A small gripper hangs from the lower end of a robot's runner arm. The setter must be able to turn it about its upright axis to suit each runner, then lock it.

Heights are from the arm's lower end, depths forward from its rear face:

- Arm: a hollow profile 28 mm wide, with four M5 threads in its rear wall, 6.5 mm each side of the middle, at heights 10 and 28.
- Behind the arm, the next stage ends at height 48 when the arm is up; a few millimetres of overrun are possible.
- Gripper: a round neck, 21.95 mm diameter, on an axis 16 mm forward. It ends at −1; the gripper's square body starts at −24.
- On one side, another arm's parts pass 40 mm from the axis.
- Load: up to 350 N along the axis if a runner sticks.
- 500 a year.

Turning and locking a round neck calls for a slit clamp. I mill it in one piece with its mounting upright from 6061, in three set-ups, and powder-coat it with the bore and the ear's M5 thread masked.

The collar is 20 mm high, 4 mm clear of the gripper's body. Its 22 mm bore has 4 mm walls in front and opposite the slit, thin enough to close on the neck. A 5.4 mm slit runs out through an ear that reaches 38 mm from the axis, on the side away from the other arm. One M5 screw, 24 mm out, draws it shut; its head is sunk.

If only the screw's own 5 kN pressed on the neck, friction of 0.15 on both sides would hold 1.5 kN, against 350 N.

The upright lies against the arm's rear face. It is 30 mm wide and 14 mm thick, with four 5.5 mm holes for the arm's screws. It ends at height 36, which leaves 12 mm below the next stage for overrun.

The part in FreeCAD (millimetres):

```python
"""Gripper collar. A slit collar: the gripper is turned to suit the runner, then clamped.

The gripper's axis is x = y = 0, x points forward and the ear lies toward +y. The arm's rear face is at x = -16, and its lower end at z = 358.
"""

import FreeCAD as App
import Part
from FreeCAD import Vector

THREAD = {3: (0.5, 3.4, 5.5, 6.5, 2.5, 2), 4: (0.7, 4.5, 7, 8, 3, 2.5), 5: (0.8, 5.5, 8.5, 9.5, 4, 3), 6: (1, 6.6, 10, 11, 5, 4),
          8: (1.25, 9, 13, 14.5, 6, 5), 10: (1.5, 11, 16, 17.5, 8, 6), 12: (1.75, 13.5, 18, 20, 10, 8)}
GUIDE = {20: dict(w=20, h=17.5, pitch=60, screw=5, sink=8.5, bw=44, bl=77.5, bh=30, gap=4.6, span=36, holes=32, bscrew=5, deep=6),  # HGH20CA
         15: dict(w=15, h=12.5, pitch=60, screw=4, sink=5.3, bw=34, bl=57, bh=24, gap=4.5, span=26, holes=26, bscrew=4, deep=6),  # EG15
         12: dict(w=12, h=8, pitch=50, screw=3, sink=4.5, bw=27, bl=45, bh=13, gap=3, span=20, holes=20, bscrew=3, deep=3.5)}  # MGN12H; only every second hole is used and drawn
CROSS_X = (-162, -117)
PLATE_X = (CROSS_X[1] + GUIDE[15]["bh"], CROSS_X[1] + GUIDE[15]["bh"] + 12)
STAGE_X = (PLATE_X[1] + GUIDE[15]["bh"], PLATE_X[1] + GUIDE[15]["bh"] + 25)
STAGE_Z = (406, 1305)
TOP_PLATE_T = 10
TOP_PLATE_LIP = 4
OVERRUN = 12  # free room for overrun, above the arm and above the upright
SLIDER_X, SLIDER_Z = STAGE_X[1] + GUIDE[12]["bh"], (358, STAGE_Z[1] + TOP_PLATE_T - TOP_PLATE_LIP - OVERRUN)
FOOT_SCREWS = [(v, z) for v in (-6.5, 6.5) for z in (368, 386)]
UPRIGHT_T, UPRIGHT_TOP = 14, STAGE_Z[0] - OVERRUN
GRIPPER_X = -3
GRIP_BORE = 20
GRIP_PLUG_D = GRIP_BORE + 2
COLLAR_Z, COLLAR_V, COLLAR_SCREW_V, COLLAR_SLIT = 338, 38, 24, 5.4
EAST, WEST, DOWN = Vector(1, 0, 0), Vector(-1, 0, 0), Vector(0, 0, -1)


def outline(corners, z):
    """A face at height z through square corners (x, y, radius), each rounded."""
    points = [Vector(x, y, z) for x, y, _ in corners]
    arcs = []
    for i, (_, _, radius) in enumerate(corners):
        corner = points[i]
        start = corner + (points[i - 1] - corner).normalize() * radius
        end = corner + (points[(i + 1) % len(points)] - corner).normalize() * radius
        centre = start + end - corner
        middle = centre + (corner - centre).normalize() * radius
        arcs.append((start, middle, end))
    edges = []
    for i, (start, middle, end) in enumerate(arcs):
        edges.append(Part.LineSegment(arcs[i - 1][2], start).toShape())
        edges.append(Part.Arc(start, middle, end).toShape())
    return Part.Face(Part.Wire(edges))


def rect(u0, u1, v0, v1, radius):
    return [(u0, v0, radius), (u1, v0, radius), (u1, v1, radius), (u0, v1, radius)]


def pad(lo, hi, section):
    """Extrudes a section from lo to hi along z."""
    return outline(section, lo).extrude(Vector(0, 0, hi - lo))


def drilled(d, spots, way, depth):
    return [Part.makeCylinder(d / 2, depth, Vector(*spot), way) for spot in spots]


def clearance(size, spots, way, depth, counterbore=0):
    _, hole, _, wide, _, _ = THREAD[size]
    tools = drilled(hole, spots, way, depth)
    if counterbore:
        tools += drilled(wide, spots, way, counterbore)
    return tools


def at_x(x, spots):
    return [(x, u, v) for u, v in spots]


top, face = SLIDER_Z[0], SLIDER_X - GRIPPER_X
collar = pad(COLLAR_Z, top, [(face - UPRIGHT_T, -15, 2), (15, -15, 2), (15, COLLAR_V, 2), (-15, COLLAR_V, 2), (-15, 15, 6), (face - UPRIGHT_T, 15, 2)])
upright = pad(top, UPRIGHT_TOP, rect(face - UPRIGHT_T, face, -15, 15, 2))
part = collar.fuse(upright).removeSplitter()
part = part.cut(drilled(GRIP_PLUG_D, [(0, 0, top)], DOWN, top - COLLAR_Z))
part = part.cut(Part.makeBox(COLLAR_SLIT, COLLAR_V, top - COLLAR_Z, Vector(-COLLAR_SLIT / 2, 0, COLLAR_Z)))
part = part.cut(clearance(5, at_x(face, FOOT_SCREWS), WEST, UPRIGHT_T))
part = part.cut(clearance(5, [(15, COLLAR_SCREW_V, (COLLAR_Z + top) / 2)], WEST, 15, 5.5))
part = part.cut(drilled(5, [(-15, COLLAR_SCREW_V, (COLLAR_Z + top) / 2)], EAST, 15))

result = part.removeSplitter()
Part.show(result)
```
